At the rear of a motor, a resolver's stator must sit true to the shaft and be turnable for zeroing. This piece holds it, and also presses the rear bearing's wave spring. 1,500 a year.

Datum: the end shield's rear hub face, 94 in diameter, rearward positive.

- The shield has a 64 bore from 0 to -7, true to the bearing, and three M5 threads on radius 41 at 30, 150, 270°.
- The bearing ends at -10. The wave spring, 61 / 52, needs 3.5 of room behind it and pushes with 180 N.
- The resolver's stator is 52 outside and 20 long, and sits from -2 to +18.
- A flat ring, 74 / 48, clamps it from behind, with two M4 screws on radius 30.5 at 0 and 180°.

The space is closed and dry, but gets warm.

Everything here is round and must share one axis, so I turn it from 6061-T6. The loads are small, and aluminium follows the shield's own expansion.

A nose of 63.96 enters the shield's bore and centres the piece. It reaches to -6.5, which leaves the wave spring exactly 3.5. The flange is 94 in diameter and 5 thick, with three 5.5 holes.

The resolver's seat is 52.04, a sliding fit, so the stator can be turned to zero. The seat is 19.7 deep: the stator stands 0.3 proud, and the ring presses on it rather than on the carrier.

The barrel is 72 outside. That gives the M4 threads a 10 thick wall, and still clears the heads of the M5 screws by about 0.7. The inner bore of 46 leaves a ledge of 3 for the stator, and a full face for the spring.

The part in FreeCAD (millimetres):

```python
"""Resolver carrier."""

import math
import FreeCAD as App
import Part
from FreeCAD import Vector

PITCH = {3: 0.5, 4: 0.7, 5: 0.8, 6: 1.0, 8: 1.25, 12: 1.75}  # ISO coarse threads
CLEAR = {3: 3.4, 4: 4.5, 5: 5.5, 6: 6.6, 8: 9.0}  # ISO 273 medium
LEAD_IN = 0.5
POINT = math.tan(math.radians(31))  # height of a 118 degree drill point over its radius
REAR_BEARING, REAR_BEARING_X = (35, 62, 14), 384  # 6007; every X here is measured along the shaft from the motor's mounting face
REAR_BEARING_END = REAR_BEARING_X + REAR_BEARING[2]
SHIELD_HUB_D = 94
SHIELD_HUB_X = 408
SHIELD_LIP_D = 64
THREE_ANGLES = (30, 150, 270)  # the M5 screws that hold the carrier to the shield
WAVE_ROOM = 3.5
CARRIER_X = REAR_BEARING_END + WAVE_ROOM
CARRIER_T = 5
CARRIER_SCREW_R = 41
CARRIER_BORE = 46
CARRIER_BARREL_D = 72
RESOLVER_X = 406
RESOLVER_D = 52
RESOLVER_L = 20
RESOLVER_END = RESOLVER_X + RESOLVER_L
CLEAT_R, CLEAT_ANGLES, CLEAT_THREAD, CLEAT_DRILL = 30.5, (0, 180), 11, 14
RESOLVER_PROUD = 0.3
CARRIER_END = RESOLVER_END - RESOLVER_PROUD
PILOT_PLAY = 0.04


def polar(r, angle):
    return r * math.cos(math.radians(angle)), r * math.sin(math.radians(angle))


def on_circle(r, angles, z=0):
    return [Vector(*polar(r, a), z) for a in angles]


def half_section(corners):
    """The (radius, z) section of a round piece."""
    points = [Vector(r, 0, z) for r, z in corners]
    return Part.Face(Part.makePolygon(points + points[:1]))


def core_hole(d, pitch=None):
    return round(d - (pitch or PITCH[d]) + 0.001, 1)


def tapped(d, thread, depth, pitch=None):
    """The room of a blind tapped hole, from z = 0 downward."""
    r, core = d / 2, core_hole(d, pitch) / 2
    section = half_section([(0, 0), (r + 0.3, 0), (r, -0.3), (r, -thread), (core, -thread), (core, -depth),
                            (0, -depth - core * POINT)])
    return section.revolve(Vector(0, 0, 0), Vector(0, 0, 1), 360)


def carrier_outside():
    """From the nose that presses the wave spring, over the flange, to the end of the barrel; z = 0 at the flange's seat."""
    nose, end, r, R = CARRIER_X - SHIELD_HUB_X, CARRIER_END - SHIELD_HUB_X, (SHIELD_LIP_D - PILOT_PLAY) / 2, SHIELD_HUB_D / 2
    barrel = CARRIER_BARREL_D / 2
    return [(r - LEAD_IN, nose), (r, nose + LEAD_IN), (r, 0), (R - LEAD_IN, 0), (R, LEAD_IN), (R, CARRIER_T - LEAD_IN),
            (R - LEAD_IN, CARRIER_T), (barrel, CARRIER_T), (barrel, end - LEAD_IN), (barrel - LEAD_IN, end)]


def carrier_inside():
    nose, floor, end = (x - SHIELD_HUB_X for x in (CARRIER_X, RESOLVER_X, CARRIER_END))
    seat, r = (RESOLVER_D + PILOT_PLAY) / 2, CARRIER_BORE / 2
    return [(seat + 0.3, end), (seat, end - 0.3), (seat, floor), (r, floor), (r, nose + LEAD_IN), (r + LEAD_IN, nose)]


carrier = half_section(carrier_outside() + carrier_inside()).revolve(Vector(0, 0, 0), Vector(0, 0, 1), 360)
for p in on_circle(CARRIER_SCREW_R, THREE_ANGLES, -1):
    carrier = carrier.cut(Part.makeCylinder(CLEAR[5] / 2, CARRIER_T + 2, p))
for p in on_circle(CLEAT_R, CLEAT_ANGLES, CARRIER_END - SHIELD_HUB_X):
    carrier = carrier.cut(tapped(4, CLEAT_THREAD, CLEAT_DRILL).translated(p))

result = carrier
Part.show(result)
```
